A slab lifter's tilting bracket hangs between two legs under the frame. The left leg also holds the catch that locks the tilt. Places are (y, z) from the tilt axis, y backward, z up.

- Frame: an underside at z 243, from y -72.8 to 28.8 over its 6 mm corner radii, to which the leg is fixed.
- Tilt bearing: a flanged bush, 24 outside and 7.7 long, pressed in at (0, 0). There is 8.9 mm between the leg's inner face and the pin's head.
- Catch: a bought plunger with an M20 x 1.5 thread at (0, 136).
- Flat stop: a 22 mm collar on the bracket, at (-71.2, 181.1) when the plate is flat. It must meet the leg after another half degree.
- Loads: up to 7 kN down at the pin, when the slab hangs off to one side, and up to 580 N m of tilt held between pin and plunger.

60 lifters a year, one left leg each.

The tilt moment grows to its full 580 N m at the plunger and runs on into the frame, so the leg should widen upward. I give it a vertical back edge and a front edge leaning 10 degrees. It is 52 wide at the pin, 76 at the plunger and 95 at the weld. There it ends about 3 mm short of the frame's faces, and the bead runs into the rounded corners.

Laser-cut S355 of 7.94 suits the bush and fits under the pin's head. Across the plunger's hole the bending stress is about 95 MPa. Beside the bush 28 mm of width remains, which carries the hanging load at about 30 MPa.

The leaning edge is also the stop. It lies 26 from the axis, and the collar reaches it half a degree past flat, so no separate stop block is needed.

The plunger's thread is tapped straight into the plate. The 24 mm bush seat is reamed in line with the other leg's after welding.

The model, in build123d:

```python
"""Left leg, lying on its outer face: from the tilt axis x points backward and y up; z points toward the bracket."""

from math import cos, radians, sin, tan
from build123d import *

Z = Vector(0, 0, 1)
HEAVY = 7.94
M12F, M16F, M20F, M22F, M27F, M30F = [(d, 1.5, d - 1.5) for d in (12, 16, 20, 22, 27, 30)]
PIVOT_Z = 84
CATCH_R = 136
TILT_BUSH_D = 24
FRAME_H = 502
FRAME_Z = 578
FRAME_LOW = FRAME_Z - FRAME_H / 2
LEG_R, LEG_SLANT, LEG_L = 26, 10, FRAME_LOW - PIVOT_Z


def holes(d, places):
    with Locations(*places):
        Hole(d / 2)


def leg(*cuts):
    slant = radians(LEG_SLANT)
    toe = (-LEG_R * cos(slant), -LEG_R * sin(slant))
    with BuildPart() as plate:
        with BuildSketch():
            with BuildLine():
                Polyline((LEG_R, 0), (LEG_R, LEG_L), (-LEG_R / cos(slant) - LEG_L * tan(slant), LEG_L), toe)
                ThreePointArc(toe, (0, -LEG_R), (LEG_R, 0))
            make_face()
        extrude(amount=HEAVY, dir=Z)
        holes(TILT_BUSH_D, [(0, 0)])
        for d, places in cuts:
            holes(d, places)
    return plate.part


result = leg((M20F[0], [(0, CATCH_R)]))
```
